Above the turning bowl of a parts feeder, every sorting tool hangs from one fixed carrier. Please design that carrier, 60 a year. Radii are from the bowl's axis, heights from its rim, and angles from the exit side.

- **Supports:** four brackets at 45, 135, 225 and 315 degrees, with faces at a radius of 600 mm.
- **Tools:** twelve upright bars, some inside the carrier and some outside. Their angles are set on sample caps, so a bar must be able to go almost anywhere round it.
- **Clamps:** bars and brackets are all held by pairs of M6 screws that pass over and under the carrier, at heights of 194 and 115 mm.
- **Lid bar:** two blocks stand on the carrier's top edge, at 187 mm, at 0 and 180 degrees. Each presses down with about 200 N.

The tools weigh roughly 30 kg together, an estimate. Nothing may rust or flake into the open bowl. The hall is dry and is wiped with a cloth.

If tools may go anywhere round the bowl, the carrier should look the same everywhere. So it is a plain hoop without a single hole, and each clamp grips it from inside and outside.

It is cut from 10 mm plate of stainless 304, rolled to 1,200 mm outside and butt-welded. Stainless needs no paint, so nothing can flake into the bowl.

The hoop is 65 mm high. The clamp screws leave 73 mm between them, so each pair passes with 4 mm above and below. The tall face also gives each bar a long seat that keeps it upright.

The lid's blocks stand midway between brackets that are 849 mm apart. Taken as a straight beam, the hoop bends there with 200 x 849/4/7,042 = 6 MPa. The curve adds some twist, but at such loads strength isn't the concern.

The model, in CadQuery:

```python
"""Band. Heights here are from the floor; the bowl's rim is at 1405."""

import cadquery as cq

BAND_IN, BAND_T, BAND_LOW, BAND_TOP = 590, 10, 1527, 1592
BAND_OUT = BAND_IN + BAND_T

result = (
    cq.Workplane("XY", origin=(0, 0, BAND_LOW))
    .circle(BAND_OUT)
    .circle(BAND_IN)
    .extrude(BAND_TOP - BAND_LOW)
)
```
